Measuring wires in corrugated conduit, up to 21 mm outside, run from back to front of a 10 kV cell and must be screened from its live parts by earthed metal along two side rails, one at the floor and one at mid-height. Each rail is a channel of 2 mm sheet, 100 mm high with 30 mm flanges, open toward the live parts; measured from the cell's back, its web has free 4.9 mm holes at 157 and 879 mm, 15 mm above its underside, rivet tails may stand up from its lower flange at 98 and 870 mm, and the front post begins at 900 mm. On the floor rail the conduit is 13 mm outside and comes in from above at 440 mm, the conduits need tying along their way, and 800 identical screens are wanted a year.

The rail already gives a back wall, so the trunk is only a folded cover that makes a closed duct with it. It is laser cut and folded from 2 mm galvanised sheet, and its rivets earth it to the rail.

- **Section:** the floor lies on the rail's lower flange, and a 20 mm lip stands against the web for the two rivets. The front wall passes just outside the flange's edge. Inside it is 49 mm high, ample for a 21 mm conduit.
- **Length:** it runs from 103 to 893 mm, between the rear rivet's tail and the front post. A 10 mm hole in its floor clears the tail at 870 mm.
- **Ties:** four pairs of slots, 210 mm apart, hold the conduit up under the top.
- **Entry:** a 16 mm hole in the top admits the floor rail's conduit. Both rails get the same part, so at mid-height this hole stays empty.

The model, in build123d:

```python
"""Wire trunk. Screens the transformers' wires along two side rails.

Origin: on the outer face of the rail's web, at half the rail's height and at the cell's back. y runs to the front, z up; the live parts lie toward -x.
"""

from math import atan2, cos, degrees, radians, sin
from build123d import *

def polar(radius, angle, centre=(0, 0)):
    return centre[0] + radius * cos(radians(angle)), centre[1] + radius * sin(radians(angle))


def heading(a, b):
    return degrees(atan2(b[1] - a[1], b[0] - a[0]))


def row(count, pitch, middle=0):
    return [middle + (k - (count - 1) / 2) * pitch for k in range(count)]


def grid(us, vs):
    return [(u, v) for u in us for v in vs]


WIDTH = 800
DEPTH = 1100
HALF = WIDTH / 2
T = 2  # body sheet, and its inner bend radius
RIVET_HOLE = 4.9
CLEAR = {4: 4.5, 5: 5.5, 6: 6.6, 8: 9, 10: 11, 12: 13}
FRONT_POST_D = 200
RAIL_H = 100
RAIL_ROW = 35  # rivet rows above and below a rail's middle
SPARE_HOLES_Y = (88, 157, 217, 879)
FLANGE_HOLES_X = 383
GUSSET_RIVET = 30
TRUNK_W, TRUNK_H, TRUNK_Y, TRUNK_RIVETS_Y, TRUNK_HOLES_Y = 30, 53, (103, 893), SPARE_HOLES_Y[1::2], (185, 811)
TRUNK_TIES_Y, TIE_SLOT, TIE_SLOT_PITCH = row(4, 210, 500), (3, 6), 10  # the conduits are tied up under its top
RING_WIRES_Y = 440
CUT = Mode.SUBTRACT


def at_x(x):
    """Sketch plane for (y, z)."""
    return Plane.YZ.offset(x)


def at_y(y):
    """Sketch plane for (x, z)."""
    return Plane.XZ.offset(-y)


def at_z(z):
    """Sketch plane for (x, y)."""
    return Plane.XY.offset(z)


def onward(plane):
    """Features run from their plane along the positive axis."""
    return Vector(*map(abs, plane.z_dir))


def outline(plane, corners):
    """A closed outline through corners (u, v), or (u, v, radius) where they are rounded; a negative radius is a chamfer."""
    with BuildSketch(plane) as sketch:
        Polygon(*[c[:2] for c in corners], align=None)
        for corner in corners:
            if len(corner) == 3:
                (fillet if corner[2] > 0 else chamfer)(sketch.vertices().sort_by_distance((*corner[:2], 0))[0], abs(corner[2]))
    return sketch.sketch


def folded(path, t=T, radius=None):
    """Corners of the section of a folded strip, whose metal lies to the left of the path."""
    radius = radius or t
    ways = [heading(a, b) for a, b in zip(path, path[1:])]
    face, back = [path[0]], [polar(t, ways[0] + 90, path[0])]
    for corner, before, after in zip(path[1:], ways, ways[1:]):
        turn = (after - before + 180) % 360 - 180
        face.append((*corner, radius + t * (turn > 0)))
        back.append((*polar(t / cos(radians(turn / 2)), before + turn / 2 + 90, corner), radius + t * (turn < 0)))
    return [*face, path[-1], polar(t, ways[-1] + 90, path[-1]), *reversed(back)]


def prism(plane, corners, length, mode=Mode.ADD):
    extrude(outline(plane, corners), length, dir=onward(plane), mode=mode)


def rounds(plane, spots, d, length, mode=Mode.ADD):
    with BuildSketch(plane) as sketch:
        with Locations(*spots):
            Circle(d / 2)
    extrude(sketch.sketch, length, dir=onward(plane), mode=mode)


def holes(plane, spots, d, depth=T):
    rounds(plane, spots, d, depth, CUT)


def pads(plane, spots, wide, high, length, corner=0, mode=Mode.ADD):
    with BuildSketch(plane) as sketch:
        with Locations(*spots):
            RectangleRounded(wide, high, corner) if corner else Rectangle(wide, high)
    extrude(sketch.sketch, length, dir=onward(plane), mode=mode)


def windows(plane, spots, wide, high, depth=T, corner=0):
    pads(plane, spots, wide, high, depth, corner, CUT)


low, face = T - RAIL_H / 2, -TRUNK_W - T
with BuildPart() as trunk:
    prism(at_y(TRUNK_Y[0]), folded([(-T - 1, low + TRUNK_H), (face, low + TRUNK_H), (face, low), (-T, low), (-T, low + 20)]), TRUNK_Y[1] - TRUNK_Y[0])
    holes(at_x(-2 * T), grid(TRUNK_RIVETS_Y, [-RAIL_ROW]), RIVET_HOLE)
    holes(at_x(face), grid(TRUNK_HOLES_Y, [-RAIL_ROW]), CLEAR[6])
    windows(at_z(low + TRUNK_H - T), grid(row(2, TIE_SLOT_PITCH, face + TRUNK_W / 2), TRUNK_TIES_Y), *TIE_SLOT)
    holes(at_z(low), [(FLANGE_HOLES_X + T - HALF, DEPTH - FRONT_POST_D - GUSSET_RIVET)], 10)  # round a gusset's rivet
    holes(at_z(low + TRUNK_H - T), [(face / 2, RING_WIRES_Y)], 16)  # the ring transformer's conduit enters here

result = trunk.part
```
